People who prune from a raised deck lean on this rail and hold it, often with gloves. It runs along the deck between two arms of 32 mm square tube whose centrelines are 1,960 mm apart, and it is joined to their inner faces. On the rail's centreline each arm has a 9 mm hole through its inner and outer walls. Each of two people may push with 500 N, standing half a metre apart. The rail and its arms are welded and hot-dip galvanised together, then stand in rain and among branches for years. The shop needs 50 a year.

A hand must close round it, so I choose round tube of 33.7 mm, with a 2 mm wall. The arms' inner faces are 1,928 mm apart, and the rail is sawn square to that length.

Two pushes of 500 N, each 250 mm from the middle, bend it with 500 × 714 = 357 N·m. On 1.49 cm³ that is 239 MPa, which mild steel wouldn't stand and S355 does. It is a springy rail: one person at the middle moves it about 14 mm. A thicker tube would be stiffer but harder to grip and heavier.

The arms cover both ends but for their 9 mm holes, which sit at mid-height and would leave zinc lying 10 mm deep, so the tube needs its own way out for zinc and air. Two 11 mm holes go in the underside, 25 mm from the ends, where bending is small and rain can't enter. Rain that comes in through the arms' holes runs out there too.

CAD program (FreeCAD, mm):

```python
"""Side rail. It lies along Z with its middle at the origin, and its underside faces -Y."""

import FreeCAD as App
import Part
from FreeCAD import Vector

WING_TUBE = (40, 80, 3)
INSERT_TUBE = (32, 32, 2)
HAND_PIPE = (33.7, 2)
VENT, VENT_IN = 11, 25  # drain holes for the zinc bath
WING_L = 2000
SLIDE_Y = (WING_L - WING_TUBE[0]) / 2


def pipe(d, wall, half):
    base = Vector(0, 0, -half)
    outer = Part.makeCylinder(d / 2, 2 * half, base)
    return outer.cut(Part.makeCylinder(d / 2 - wall, 2 * half, base))


def wall_holes(y, *zs):
    """Places on the wall of a tube that lies at that y."""
    return [Vector(0, y, z) for z in zs]


half = SLIDE_Y - INSERT_TUBE[0] / 2
part = pipe(*HAND_PIPE, half)
for p in wall_holes(-HAND_PIPE[0] / 2, VENT_IN - half, half - VENT_IN):
    # start 1 mm outside the pipe, end 6 mm in
    part = part.cut(Part.makeCylinder(VENT / 2, 1 + 6, p - Vector(0, 1, 0), Vector(0, 1, 0)))

result = part
Part.show(result)
```
